Each jaw of an animatronic head is shut by a tension spring, and the spring's upper hook needs an anchor. The anchor stands on the rear face of an upright steel plate, 4.76 mm thick; take that face as datum. The spring hangs in a plane 55 mm behind it and pulls straight down with 28 to 40 N, 25 times a minute. Its coil is 16 mm wide, and its hook is 1.6 mm wire with 12.8 mm of room inside. The hook must go on by hand and must not wander off while the jaw works. It is damp in there. 24 a year.

The spring needs a bar to hang on and a stop at its end, and one bent rod gives both. It is 8 mm mild steel, welded to the plate. It passes through the 12.8 mm hook with room to spare. At the weld, 40 N at 55 mm is 2.2 N m; on 50 mm³ that makes 44 MPa.

The rod runs straight out for about 69 mm, so the hook at 55 mm sits on a level part, with the whole coil clear of the bend. Then the end turns up by 45° and rises 20 mm. The hook would have to climb it against the spring's pull to get off, yet by hand it slides over the open end without a tool.

The bend has a radius of 16 mm, twice the rod's diameter, which bends cold. Paint keeps off rust.

CAD program (CadQuery, mm):

```python
"""Jaw peg: x runs straight out from the plate's rear face, y is up."""

import math

import cadquery as cq

ROD = 8
JAW_PEG = [(0, 0), (76, 0), (96, 20)]


def jaw_peg_line():
    """The centre line of the rod, its corner rounded to a radius of 2 * ROD."""
    start, corner, end = JAW_PEG
    angle = math.atan2(end[1] - corner[1], end[0] - corner[0])
    setback = 2 * ROD * math.tan(angle / 2)
    return (
        cq.Workplane("XY")
        .moveTo(*start)
        .lineTo(corner[0] - setback, corner[1])
        .tangentArcPoint(
            (
                corner[0] + setback * math.cos(angle),
                corner[1] + setback * math.sin(angle),
            ),
            relative=False,
        )
        .lineTo(*end)
        .wire()
    )


line = jaw_peg_line()
d = ROD

result = cq.Workplane("YZ").circle(d / 2).sweep(line)
```
